Two of these carry a 48.6 kg spraying drone, one on each side, each with a front and a rear leg; 800 a year. Measure in the leg's plane, from the aircraft's middle (positive to the rear) and up from the tube's axis at the feet. Sockets of 22.1 mm bore take the leg tops at ±220, 348 up, with a fore-and-aft M4 cross bolt 24 below the end; crossbars are clamped on at -258 and 226, 156 up, each with an M3 screw through the leg, fore and aft and square to it. A rubber foot 55 long sits at -210, and another grips 41 of straight tube ending at 181. Nothing may stand further back than 247, where folding arms pass. A hard landing puts 358 N on each foot, and rinse water must not stay inside.

Both legs and both feet are one tube, so there is no joint to weld or to loosen. It is 22 × 1.5 mm 6061.

The front leg swings out to -290 before it turns under to its foot. There the landing load acts 80 mm off: 358 N × 80 mm / 464 mm³ = 62 MPa, a quarter of what aged 6061 bears.

All bends have one radius, 50 mm, so one die does them all. They lie in one plane, but four of the eight go the other way, so the tube is turned over in the bender four times, always by half a turn. The tube is bent in the softer T4 temper and aged afterwards, because hard 6061 would crack at little more than twice its diameter.

Between the feet the tube arches up 60 mm, so each side stands on its two rubbers and not on whatever lies between them. The rear leg's outside ends at 242. A 3 mm hole in the underside beside each foot lets water out.

The part in CadQuery (millimetres):

```python
"""Leg hoop."""

import math
import cadquery as cq


def cos(angle):
    return math.cos(math.radians(angle))


def sin(angle):
    return math.sin(math.radians(angle))


def tan(angle):
    return math.tan(math.radians(angle))


CLEAR = {3: 3.4, 4: 4.5, 5: 5.5, 6: 6.6}
ARM_Z = 400
BLOCK_H = 54.6
DECK_T = 3
FLOOR_TOP = ARM_Z - BLOCK_H / 2
FLOOR_BOTTOM = FLOOR_TOP - DECK_T
LEG_D, LEG_WALL, LEG_BEND_R, LEG_LEAN, LEG_RAKE = 22, 1.5, 50, 10, (18, -3)  # the rear leg rakes as far as the folding arms let it
FOOT_D = 38
FOOT_L = 55
FOOT_Y = -210
HEEL_GRIP = 41
LEG_Y, HOOP_ENDS, ARCH_Y, ARCH_H = 220, (-309, 234), (-158, 118), 60  # the arch between the feet
HEEL_Y = HOOP_ENDS[1] - LEG_BEND_R * tan(45 - LEG_RAKE[1] / 2)
LEG_DRAIN_D = 3  # in the tube's underside, beside each rubber foot
LEG_DRAIN_Y = (FOOT_Y + FOOT_L / 2 + LEG_DRAIN_D, HEEL_Y - HEEL_GRIP - LEG_DRAIN_D)
LEG_SEAT = 8
LEG_BOLT_AT = 32
LEG_H = (FLOOR_BOTTOM - FOOT_D / 2) / cos(LEG_LEAN) - LEG_SEAT
BAR_Z = 173
BAR_H = (BAR_Z - FOOT_D / 2) / cos(LEG_LEAN)
BAR_Y = [y + BAR_H * tan(rake) for y, rake in zip(HOOP_ENDS, LEG_RAKE)]


def peg(at, way, d, length):
    return cq.Solid.makeCylinder(d / 2, length, cq.Vector(at), cq.Vector(way))


HOOP = [(LEG_Y, LEG_H), (LEG_Y, (LEG_Y - HOOP_ENDS[1]) / tan(LEG_RAKE[1])), (HOOP_ENDS[1], 0), (ARCH_Y[1], 0), (ARCH_Y[1] - ARCH_H, ARCH_H), (ARCH_Y[0] + ARCH_H, ARCH_H), (ARCH_Y[0], 0),
        (HOOP_ENDS[0], 0), (-LEG_Y, (-LEG_Y - HOOP_ENDS[0]) / tan(LEG_RAKE[0])), (-LEG_Y, LEG_H)]
HOOP_HOLES = [(cq.Vector(end * LEG_Y, LEG_H + LEG_SEAT - LEG_BOLT_AT, 0), cq.Vector(1, 0, 0)) for end in (1, -1)]
HOOP_HOLES += [(cq.Vector(y, BAR_H, 0), cq.Vector(cos(rake), -sin(rake), 0)) for y, rake in zip(BAR_Y, LEG_RAKE)]

centre = cq.Wire.makePolygon([cq.Vector(x, y, 0) for x, y in HOOP]).fillet(LEG_BEND_R)
hoop = (
    cq.Workplane("XZ", origin=(*HOOP[0], 0))
    .circle(LEG_D / 2)
    .circle(LEG_D / 2 - LEG_WALL)
    .sweep(centre)
)
for at, way in HOOP_HOLES:
    hoop = hoop.cut(peg(at - way * LEG_D, way, CLEAR[4], 2 * LEG_D))
for y in LEG_DRAIN_Y:
    hoop = hoop.cut(peg((y, -LEG_D, 0), (0, 1, 0), LEG_DRAIN_D, LEG_D))

result = hoop
```
